Pairs of these arms turn the pushrods that open and close the blades of a 15 kV switch; a cabinet has two switches of three poles, which makes twelve arms, or 3600 a year. Each is welded to a 30 mm shaft of 42CrMo4 steel that turns 70° and holds, 135 mm from its axis, a 10 mm bronze pin with 22.3 mm between head and clip, while the pushrod, 9.5 mm thick and 26 mm wide, swings in a 10 mm gap between the two arms of a pair. If one pole sticks closed, the shaft's 42 N m pushes its pushrod, and so pulls the arms, along a line only 32 mm from the axis, and at the end of each stroke buffers stop 45 J within 7°, which is a mean 61 N m for each of a switch's six arms.

I cut the arm from 6 mm S355 plate. Two arms and the 10 mm gap make 22 mm, which fits the pin's 22.3 mm with a little play.

The sides taper from 46 mm at the shaft to 26 mm at the pin, following the bending moment and keeping the moving end light. Stopping is the harder case for bending: at the hub's edge, 24 mm from the axis, 61 N m has fallen to 50 N m, and 50 N m / 1800 mm³ gives 28 MPa on average. The peak is higher, and the steel leaves room for it.

A stuck pole pulls with 42 N m / 32 mm = 1.3 kN, or 650 N an arm. Beside the 10.2 mm eye there is 15.8 x 6 mm of steel, so that is 7 MPa.

The hub is 48 mm across with a 30.2 mm bore. It slides along the shaft to its pole and leaves a rim of 8.9 mm for the weld. The weld goes only on the face outside the pair, because in the gap the pushrod comes within about 2 mm of the shaft when a buffer gives. 42CrMo4 hardens and cracks beside a cold weld, so the shaft is preheated to 300 °C, welded with low-hydrogen filler, and tempered at 550 °C before plating. The arm is zinc plated together with the shaft, after welding.

CAD program (FreeCAD, mm):

```python
"""Shaft arm."""

import FreeCAD as App
import Part
from FreeCAD import Vector

LARGE_PIN = 10
PIN_PLAY = 0.2
LARGE_EYE = LARGE_PIN + PIN_PLAY
SHAFT_D = 30
BLADE_T = 6
PUSHROD_W = 26
ARM_R = 135

hub, root = 48, 46

# Tapered blade with a round pushrod end
a = Vector(0, -root / 2, 0)
b = Vector(ARM_R, -PUSHROD_W / 2, 0)
tip = Vector(ARM_R + PUSHROD_W / 2, 0, 0)
c = Vector(ARM_R, PUSHROD_W / 2, 0)
d = Vector(0, root / 2, 0)
profile = Part.Wire([
    Part.LineSegment(a, b).toShape(),
    Part.Arc(b, tip, c).toShape(),
    Part.LineSegment(c, d).toShape(),
    Part.LineSegment(d, a).toShape(),
])
blade = Part.Face(profile).extrude(Vector(0, 0, BLADE_T))

piece = blade.fuse(Part.makeCylinder(hub / 2, BLADE_T)).removeSplitter()

# Shaft bore and pushrod eye
piece = piece.cut(Part.makeCylinder((SHAFT_D + PIN_PLAY) / 2, BLADE_T))
piece = piece.cut(Part.makeCylinder(LARGE_EYE / 2, BLADE_T, Vector(ARM_R, 0, 0)))

result = piece.removeSplitter()
Part.show(result)
```
